- Joins a powered prosthetic hand to its forearm adapter and houses the power board. 50 a year.
- Datum: centre of the adapter's face; x toward the thumb, y toward the palm, z into the hand.
- Adapter: oval face 56 x 46 mm; spigot 22 mm across, 1.5 mm high; 3 mm dowel at (0, 19.2); M3 screws at (±8, ±19.2); 12 mm round plug with a 3 mm round key at (0, -6).
- Hand's chassis: flat foot on the inner side, two 2.8 mm pegs, 2.5 mm long, at (±23.5, 0), and M3 inserts at (±21, ±7.5) for cap screws from the wrist side.
- Board: x ±16, y -15 to 5.5, 1 mm thick; M2 screws at (-13.3, -11.3) and (13.3, 2). Its socket hangs 3.2 mm below it and mustn't stand out of the wrist face.
- Load: 20 N at the fingertips, 193 mm away. Keep it light.

The knock gives 20 x 0.193 = 3.9 N m. From the side, where the screws are only 16 mm apart, that is about 240 N, or 120 N a screw, which threads cut straight into aluminium take without inserts. I mill it from 6061 plate and anodise it.

- **Thickness 6.5 mm.** The chassis screws' heads sink 3.2 mm, clear of the adapter, and 3.3 mm stays under them.
- **Board ledge at z = 3.5 mm.** The socket then ends 0.3 mm inside the wrist face. A well between the ledges, down to z = 2.6 mm, keeps the middle of the board's underside off the metal.
- **Pilot 22 mm across, 1.6 mm deep.** The spigot ends 0.1 mm short of its floor, so the faces meet. The floor between pilot and well is 1 mm. Only the rim outside the adapter's screws gets thinner: it is 1.15 mm, and 0.75 mm at the wrist face, where the edge is chamfered.
- **Location.** Pilot and dowel hole place the adapter, and a notch beside the 12 mm hole takes the plug's key, so it goes home one way only. But the spigot needs the pilot clear, so the notch begins 1.6 mm in, at the pilot's floor, and the socket's face stands at 0.3 mm: pins as long as the key would go 1.3 mm into the wrong contacts before the key stops a plug that is turned half round. So I ask the plug's designer for a key that stands 1.5 mm ahead of the pins, which stops them 0.2 mm short of the socket. The notch is open up to the board, at z = 3.5 mm, and the key must end under it. That leaves the pins at most 1.7 mm in the socket, and I ask the board's designer for a socket whose data sheet allows this. Both must be settled before the base is milled. Two 3 mm holes take the chassis pegs.
- A second pocket on the palm side saves weight.

The model, in CadQuery:

```python
"""Wrist base."""

import math
import cadquery as cq

LEAD_IN = 0.3
WRIST, WRIST_END_R, WRIST_T, WRIST_EDGE = (56, 46), 19, 6.5, 0.4
WRIST_SCREWS = [(x, y) for x in (-21, 21) for y in (-7.5, 7.5)]
WRIST_PEGS, PEG_D = [(-23.5, 0), (23.5, 0)], 3
SOCKET_HOLES, PLUG_HOLE, PLUG_KEY = [(x, y) for x in (-8, 8) for y in (-19.2, 19.2)], 12, 3
PILOT_D, PILOT_DEPTH, WRIST_DOWEL, WRIST_DOWEL_D = 22, 1.6, (0, 19.2), 3
WRIST_POCKET, WRIST_LEDGE, WRIST_WELL, WRIST_FLOOR, WRIST_HEAD_ROOM, WRIST_HEAD_D = (0, -4, 33, 23, 3.5), 3.5, (0, -4, 22, 23, 3.5), 2.6, 3.2, 6
WRIST_HOLLOW = (0, 12.4, 30, 7, 3.4)  # saves weight
POWER_BOARD_HOLES = [(-13.3, -11.3), (13.3, 2)]

TOP = cq.Workplane("XY", origin=(0, 0, WRIST_T))
UNDERSIDE = cq.Workplane(cq.Plane(origin=(0, 0, 0), xDir=(-1, 0, 0), normal=(0, 0, -1)))  # y stays y, x is mirrored


def oblong(u, v, width, height, r, floor):
    """A round-cornered block from the floor up to the top face."""
    return (
        cq.Workplane("XY", origin=(u, v, floor))
        .rect(width, height)
        .extrude(WRIST_T - floor)
        .edges("|Z")
        .fillet(r)
    )


def wrist_oval():
    """Four tangent arcs: two round ends and two flatter sides."""
    a, b, r = WRIST[0] / 2 - WRIST_END_R, WRIST[1] / 2, WRIST_END_R
    side = (a * a + b * b - r * r) / (2 * (b - r))
    reach = side / math.hypot(a, side - b)
    x, y = a * reach, (side - b) * (reach - 1)  # where an end meets a side
    return (
        cq.Workplane("XY")
        .moveTo(x, -y)
        .threePointArc((a + r, 0), (x, y))
        .threePointArc((0, b), (-x, y))
        .threePointArc((-a - r, 0), (-x, -y))
        .threePointArc((0, -b), (x, -y))
        .close()
    )


base = wrist_oval().extrude(WRIST_T).faces("<Z").edges().chamfer(WRIST_EDGE)

# Pilot recess, with its mouth chamfered
base = (
    base.copyWorkplane(UNDERSIDE)
    .pushPoints([(0, 0)])
    .hole(PILOT_D, PILOT_DEPTH)
    .faces("<Z")
    .edges(cq.selectors.RadiusNthSelector(0))
    .chamfer(LEAD_IN)
)

base = (
    base.cut(oblong(*WRIST_POCKET, WRIST_LEDGE))
    .cut(oblong(*WRIST_WELL, WRIST_FLOOR))
    .cut(oblong(*WRIST_HOLLOW, WRIST_FLOOR))
)

base = (
    base.copyWorkplane(UNDERSIDE)
    .pushPoints([(0, 0)])
    .hole(PLUG_HOLE)
    .pushPoints([(0, -PLUG_HOLE / 2)])
    .hole(PLUG_KEY)  # for the plug's key, which must stand 1.5 ahead of its pins
    .pushPoints(WRIST_SCREWS)
    .cboreHole(3.4, WRIST_HEAD_D, WRIST_HEAD_ROOM)
    .pushPoints([WRIST_DOWEL])
    .cskHole(WRIST_DOWEL_D, WRIST_DOWEL_D + 2 * LEAD_IN, 90)
)

base = (
    base.copyWorkplane(TOP)
    .pushPoints(WRIST_PEGS)
    .cskHole(PEG_D, PEG_D + 2 * LEAD_IN, 90)
    .pushPoints(SOCKET_HOLES)
    .hole(3)  # M3
    .pushPoints(POWER_BOARD_HOLES)
    .hole(2)  # M2
)

result = base
```
